Eight outlets in a row share one pole through this part, which also takes the feed and passes current on to other outlets: up to 16 A at any point, at 240 V. The datum is the first outlet's solder tab. The tabs follow at 28.75 mm; each is 4.4 mm wide and 0.76 mm thick, with shoulders to rest on and a tip 3.2 mm wide that stands 2.7 mm beyond them. Four 12 AWG leads, stripped, must be soldered on between tabs or just before the first, at places that differ from pole to pole. A parallel part for the earth lies 7 mm to the side and 4.5 mm further back, and must stay 3 mm clear. The case's end wall is 12.3 mm beyond the last tab. Each unit has three, so 60,000 are made a year.

Copper strip, 5.4 x 1.21 mm, joins all eight tabs in one piece where wire would need seven jumpers. It is pierced and blanked in a die, and tinned for soldering.

Slots of 3.5 x 1 mm drop over the tabs' tips until the bar rests on the shoulders, with 1.5 mm of each tip standing through for solder. Half a pitch before every slot is a 2.6 mm eye for a lead. With eight eyes, the same bar serves all three poles, although their leads join at different places.

The eyes are the narrowest section: 16 / (2.8 x 1.21) = 4.7 A/mm². At the slots it is 3.0 A/mm².

This bar and the earth bar are 1.6 mm apart sideways and 3.3 mm in depth, 3.7 mm in all. The bar is 223.6 mm long and ends 4 mm beyond the last tab's centre, 8.3 mm from the end wall.

The part in CadQuery (millimetres):

```python
"""Rear bus. The first tab's slot is at x = -1, and the others follow toward -X; the face at z = 0 rests on the tabs' shoulders."""

import cadquery as cq

PLAY = 0.15
C13_LEAF = 4.4  # the width of a solder tab
TAB_CORNER = 0.8
TAB_SLOT = 1
SHOULDER = 0.6
EYE_D = 2.6
BUS_W, BUS_T, BUS_END, BUS_SLOT = 5.4, 1.21, 4, (C13_LEAF - 2 * SHOULDER + 2 * PLAY, TAB_SLOT)
C13_PITCH = 28.75
REAR_X = [-1 - i * C13_PITCH for i in range(8)]


def bus_length(row):
    return max(row) - min(row) + C13_PITCH / 2 + 2 * BUS_END


row = REAR_X

slots = cq.Workplane("XY").pushPoints([(x, 0) for x in row]).rect(*BUS_SLOT).extrude(-BUS_T)
eyes = (
    cq.Workplane("XY")
    .pushPoints([(x + C13_PITCH / 2, 0) for x in row])
    .circle(EYE_D / 2)
    .extrude(-BUS_T)
)

bar = (
    cq.Workplane("XY", origin=(min(row) - BUS_END, 0, -BUS_T))
    .box(bus_length(row), BUS_W, BUS_T, centered=(False, True, False))
    .edges("|Z")
    .fillet(TAB_CORNER)
    .cut(slots)
    .cut(eyes)
)

result = bar
```
